The foot of a table-top robot arm carries the first joint and takes in the 12 mm main cable, whose push-in gland (16 mm stem, 18 mm shoulder, and a set screw's groove 6 mm behind the shoulder) enters at 180°, 14 mm above the underside. Heights count from there. It stands on four M6 threads (110 mm circle, from 45°) and on two 5 mm dowels on that circle at 90° and 270°, 6 mm proud, whose spacing varies by 0.4 mm. The joint's 79.96 mm spigot comes down to 82.15; it has eight M4 threads at height 87, from 22.5°, and a slot for a 4 mm dowel at 10°. A rubber band on an 88 mm seat covers these screws, and a turning housing, 90 mm across, limits the height to 91.85. Inside, at height 30 on a 67 mm circle, hang a wire bar (two M3 screws) and two M4 earth lugs, reached from below through a 100 mm cover, 2.66 thick, with six countersunk M3 screws on a 91 mm circle, from 30°. Loads: 82 Nm, tipping or twisting. IP54; 2,500 a year.

Almost every face is round, so I turn the base from thick 6061 tube and mill only what isn't. The foot is 128 mm across and narrows in a cone to the joint's 90 mm.

The top is bored to 80 mm for the spigot and turned to 88 mm outside, which leaves a 4 mm lip for eight countersunk screws. At 82 Nm of twist each takes 82 / 0.04 / 8 = 256 N. A pressed-in dowel at 10° sets the joint's angle.

Four V-shaped pockets in the cone let the bolts down to seats 23 mm above the underside. One dowel gets a round 5.02 mm hole. The other gets a slot 6.02 mm long that points at it, so the spacing may be 0.5 mm off either way.

Inside, a ledge from 30 to 38 mm high carries the wire bar and two earth screws. The cover lies in a 3 mm recess with an O-ring groove above it. A set screw from below locks the gland.

CAD program (CadQuery, mm):

```python
"""Base."""

import math
import cadquery as cq

SHOULDER_HEIGHT = 151.85
BEARING_FIT = 0.01  # by which seats of bearings and dowels are tight or loose
LEAD_IN = 0.4
GAP = 1  # between a joint's housing and the lip that its flange carries
PITCH = {2.5: 0.45, 3: 0.5, 4: 0.7, 6: 1}
CLEARANCE = {2.5: 2.7, 3: 3.2, 4: 4.3, 6: 6.6}
LINK_SCREW = {3: (5.5, 1.65, 8), 4: (8.4, 2.7, 10)}  # ISO 14581: head, its greatest height, length
LINK_RECESS = {3: 5.6, 4: 8.5}  # the round recess above each countersink
LINK_SUNK, LINK_LAND = {3: 0.15, 4: 0.22}, 0.6  # a head lies so far under its seat, and its recess so far from the lip's end
LINK_DOWEL, LINK_DOWEL_AT = {3: 5, 4: 6}, 10  # ISO 2338: length by diameter; one clocks each connection
SHIELD_THREAD = 7
BAND_SEAT = 1


class JointSize:
    """One size of joint. Heights run from the housing's output end toward the cap; angles start at the side port."""

    def __init__(self, name, d, port_z, socket_d, lip, link_m, screws):
        self.name = name
        self.port_z = port_z
        self.socket_d = socket_d
        self.link_m = link_m
        self.screws = screws
        self.r = d / 2
        self.seat_r = self.r - BAND_SEAT
        self.flange = GAP + lip
        self.link_screw_z = -GAP - LINK_LAND - LINK_RECESS[link_m] / 2
        self.dowel_floor_r = self.seat_r - 0.1 - LINK_DOWEL[link_m]


LARGE = JointSize("Large", d=90, port_z=59, socket_d=80, lip=9.7, link_m=4, screws=8)
BASE_D, BASE_FOOT, BASE_CONE_Z = 128, 23, 76
BASE_HEIGHT = SHOULDER_HEIGHT - LARGE.port_z - GAP
BASE_BORE, BASE_SEAL_CORD, BASE_SEAL_ROOM = 78, 2, 1.55
COVER_D = 100
COVER_RECESS = 3
COVER_PCD = 91
COVER_SCREWS = 6
BASE_PCD = 110
POCKET_ROOT, POCKET_R, POCKET_ANGLE = 49, 10, 125
DOWEL_D = 5
DOWEL_DEPTH = 8
DOWEL_HOLE_AT, DOWEL_SLOT_AT, DOWEL_FLOAT = 90, 270, 0.5  # the second dowel may stand so much nearer or further
DOWEL_SEAT_D = DOWEL_D + 2 * BEARING_FIT
LEDGE_Z, BASE_LEDGE, LEDGE_BORE, LEDGE_PCD = 30, 8, 58, 67
BAR_SCREWS = (90, 270)
EARTH_SCREWS = {"PE": 305, "SCREEN": 235}
GLAND_Z = 14
GLAND_STEM_D = 16
GLAND_SEAT_D = 18.5
GLAND_SEAT_R = 63
GLAND_SCREW_R = 57
GLAND_STEM = GLAND_SEAT_R - BASE_BORE / 2


def tan(angle):
    return math.tan(math.radians(angle))


def polar(r, angle, z=0):
    return cq.Vector(r * math.cos(math.radians(angle)), r * math.sin(math.radians(angle)), z)


def spaced(count, offset=0):
    """Angles of an even pattern, begun offset pitches from x."""
    return [(k + offset) * 360 / count for k in range(count)]


def radial(r, angle, z):
    """A plane on a cylinder, with its normal pointing outward."""
    return cq.Plane(origin=polar(r, angle, z), xDir=(0, 0, 1), normal=polar(1, angle))


def turned(*corners):
    """A solid of revolution about z, through corners (r, z)."""
    return cq.Workplane("XZ").polyline(corners).close().revolve(360, (0, 0, 0), (0, 1, 0))


def drill_depth(m, thread):
    return thread + 3 * PITCH[m]


def tapped_hole(m, thread):
    """A blind thread from z = 0 up, with its tap hole."""
    core, depth = (m - PITCH[m]) / 2, drill_depth(m, thread)
    return turned((0, 0), (m / 2, 0), (m / 2, thread), (core, thread), (core, depth), (0, depth + core / tan(59)))


def link_angles(j):
    return spaced(j.screws, 0.5)


def link_recess_depth(m):
    return LINK_SUNK[m] + LINK_SCREW[m][1] - (LINK_RECESS[m] - m) / 2


def link_countersink(m):
    """From z = 0 down. The highest ISO 14581 head stays under a round seat, at its sides too."""
    hole, recess, depth = CLEARANCE[m] / 2, LINK_RECESS[m] / 2, link_recess_depth(m)
    return turned((0, 0.5), (0, -5), (hole, -5), (hole, hole - recess - depth), (recess, -depth), (recess, 0.5))


def socket(j):
    """What is cut from a lip that ends at z = -GAP: the bore for a spigot, the flat ring's seat, the countersinks and the dowel's hole."""
    bore = j.socket_d / 2
    cuts = turned((0, -j.flange), (bore, -j.flange), (bore, -GAP - LEAD_IN), (bore + LEAD_IN + GAP, 0), (0, 0))
    cuts = cuts.union(turned((j.seat_r, -j.flange), (j.r + 2, -j.flange), (j.r + 2, 0), (j.seat_r, 0)))
    countersink = link_countersink(j.link_m).val()
    for angle in link_angles(j):
        place = cq.Location(radial(j.seat_r, angle, j.link_screw_z))
        cuts = cuts.union(cq.Workplane(obj=countersink.moved(place)))
    dowel = (
        cq.Workplane(radial(j.dowel_floor_r, LINK_DOWEL_AT, j.link_screw_z))
        .circle(j.link_m / 2 - BEARING_FIT)
        .extrude(j.r - j.dowel_floor_r)
    )
    return cuts.union(dowel)


def bolt_pocket():
    """The V that is milled into the cone above a bolt, opening toward +x."""
    apex = cq.Vector(POCKET_ROOT + POCKET_R - POCKET_R / math.sin(math.radians(POCKET_ANGLE / 2)), 0, 0)
    corners = [apex, apex + polar(40, -POCKET_ANGLE / 2), apex + polar(40, POCKET_ANGLE / 2), apex]
    return cq.Sketch().polygon(corners).vertices("<X").fillet(POCKET_R).reset()


def ledge_spots(angles):
    return [polar(LEDGE_PCD / 2, angle) for angle in angles]


bore, recess, groove, groove_z = BASE_BORE / 2, COVER_D / 2 + 0.3, BASE_BORE / 2 + BASE_SEAL_CORD + 0.2, COVER_RECESS + BASE_SEAL_ROOM
ledge, ledge_top = LEDGE_BORE / 2, LEDGE_Z + BASE_LEDGE
section = (
    cq.Sketch()
    .polygon([
        (recess, 0), (BASE_D / 2, 0), (BASE_D / 2, BASE_FOOT - 1), (LARGE.r, BASE_CONE_Z),
        (LARGE.r, BASE_HEIGHT), (bore, BASE_HEIGHT), (bore, ledge_top),
        (ledge + LEAD_IN, ledge_top), (ledge, ledge_top - LEAD_IN), (ledge, LEDGE_Z + LEAD_IN), (ledge + LEAD_IN, LEDGE_Z),
        (bore, LEDGE_Z), (bore, groove_z), (groove, groove_z), (groove, COVER_RECESS), (recess, COVER_RECESS), (recess, 0)])
    .vertices(">>Y[-2]").fillet(12).reset()
    .vertices(">X and (not <Y)").fillet(6).reset()
)
part = (
    cq.Workplane("XZ").placeSketch(section).revolve(360, (0, 0, 0), (0, 1, 0))
    .faces("<Z").edges().chamfer(LEAD_IN)
)

for m, angles in ((3, BAR_SCREWS), (4, EARTH_SCREWS.values())):
    part = part.cut(cq.Workplane(origin=(0, 0, LEDGE_Z)).pushPoints(ledge_spots(angles)).circle(m / 2).extrude(BASE_LEDGE))

cover_thread = tapped_hole(3, SHIELD_THREAD)
for angle in spaced(COVER_SCREWS, 0.5):
    part = part.cut(cover_thread.translate(polar(COVER_PCD / 2, angle, COVER_RECESS)))

part = part.cut(socket(LARGE).translate((0, 0, BASE_HEIGHT + GAP)))

pocket = cq.Workplane(origin=(0, 0, BASE_FOOT)).placeSketch(bolt_pocket()).extrude(BASE_CONE_Z - BASE_FOOT)
for angle in spaced(4, 0.5):
    part = part.cut(pocket.rotate((0, 0, 0), (0, 0, 1), angle))
part = part.cut(cq.Workplane().polarArray(BASE_PCD / 2, 45, 360, 4).circle(CLEARANCE[6] / 2).extrude(BASE_FOOT))

# one dowel places the foot
part = part.cut(cq.Workplane().pushPoints([polar(BASE_PCD / 2, DOWEL_HOLE_AT)]).circle(DOWEL_SEAT_D / 2).extrude(DOWEL_DEPTH))
# the other only clocks it, in a slot
part = part.cut(
    cq.Workplane()
    .pushPoints([polar(BASE_PCD / 2, DOWEL_SLOT_AT)])
    .slot2D(2 * DOWEL_FLOAT + DOWEL_SEAT_D, DOWEL_SEAT_D, DOWEL_SLOT_AT)
    .extrude(DOWEL_DEPTH)
)

stem = GLAND_STEM_D / 2
gland = turned(
    (0, -GLAND_STEM - 3), (stem, -GLAND_STEM - 3), (stem, -LEAD_IN), (stem + LEAD_IN, 0),
    (GLAND_SEAT_D / 2, 0), (GLAND_SEAT_D / 2, 2), (0, 2))
part = part.cut(cq.Workplane(obj=gland.val().moved(cq.Location(radial(GLAND_SEAT_R, 180, GLAND_Z)))))
# the gland's set screw
part = part.cut(cq.Workplane().center(-GLAND_SCREW_R, 0).circle(4 / 2).extrude(GLAND_Z))

result = part
```
